This part holds the angle sensor of a robot head's neck drive. It stands on the outer end of a horizontal wooden arm, 25 mm wide and 10 mm thick. Datums are the arm's top face, its end face and its centre line. The arm has two 3.4 mm holes from below, 6 mm either side of the centre line and 5 mm from the end.

The sensor is a potentiometer with a round body, 17 mm across and 9 mm long. Its axis lies 35 mm above the arm, on the centre line, and points inward along the arm. Its flat back sits 6.5 mm inboard of the arm's end face. The shaft is already pressed into a gear when your part goes on, so the gear decides the exact position; allow for nearly 1 mm of error in any direction across the axis. The load is the sensor's slight drag and a tug of perhaps 5 N on its leads. Indoors, two a year.

Loads are tiny and only two are needed, so a length of 25 x 10 mm mahogany strip, sawn to 56 mm, is enough. It matches the arm's width and thickness and sits flush with its end.

The main problem is that the gear, not this part, locates the sensor. A close bore would force the shaft sideways. I mill a round seat of 19 mm for the 17 mm body, which leaves 1 mm all round, and bed the sensor in epoxy where the gear has put it. The seat is 3.5 mm deep. That places its floor 6.5 mm from the arm's end and leaves 6.5 mm of wood behind.

Two 2.1 mm pilot holes, 16 mm deep, take 3 mm wood screws through the arm. They run into end grain, which holds poorly, so the screws reach about 15 mm in. The holes end well below the seat.

CAD program (OpenSCAD, mm):

```openscad
// Bracket upright. z = 0 is the arm's top face and x = 0 its centre line; y points inward along the arm, whose end face is at y = -5.

$fn = 96;

WOOD_PILOT = 2.1;
AXIS_H = 176;
GEAR_M = 1.5;
GEAR_Z = 38;
MOTOR_H = AXIS_H - GEAR_M * GEAR_Z;
WOOD_W = 25;
WOOD_T = 10;
ARM_H = 79;
UPRIGHT_H = 56;
WOOD_SCREW_X = 6;
UPRIGHT_PILOT_L = 16;
POT_SEAT_D = 19;
POT_SEAT_L = 3.5;
POT_SEAT_H = MOTOR_H - ARM_H - WOOD_T / 2;
DOWN = [180, 0, 0];
RIGHT = [-90, 0, 0];
eps = 0.01;


// A hole that goes in against z, with a drill's point.
module hole(d, depth, point = false) {
    translate([0, 0, -depth])
        cylinder(d = d, h = depth + eps);
    if (point)
        translate([0, 0, -depth - 0.3 * d])
            cylinder(d1 = 0, d2 = d, h = 0.3 * d);
}


difference() {
    translate([-WOOD_W / 2, -WOOD_T / 2, 0])
        cube([WOOD_W, WOOD_T, UPRIGHT_H]);
    for (x = [-WOOD_SCREW_X, WOOD_SCREW_X])
        translate([x, 0, 0])
            rotate(DOWN)
                hole(WOOD_PILOT, UPRIGHT_PILOT_L, point = true);
    translate([0, WOOD_T / 2, POT_SEAT_H])
        rotate(RIGHT)
            hole(POT_SEAT_D, POT_SEAT_L);
}
```
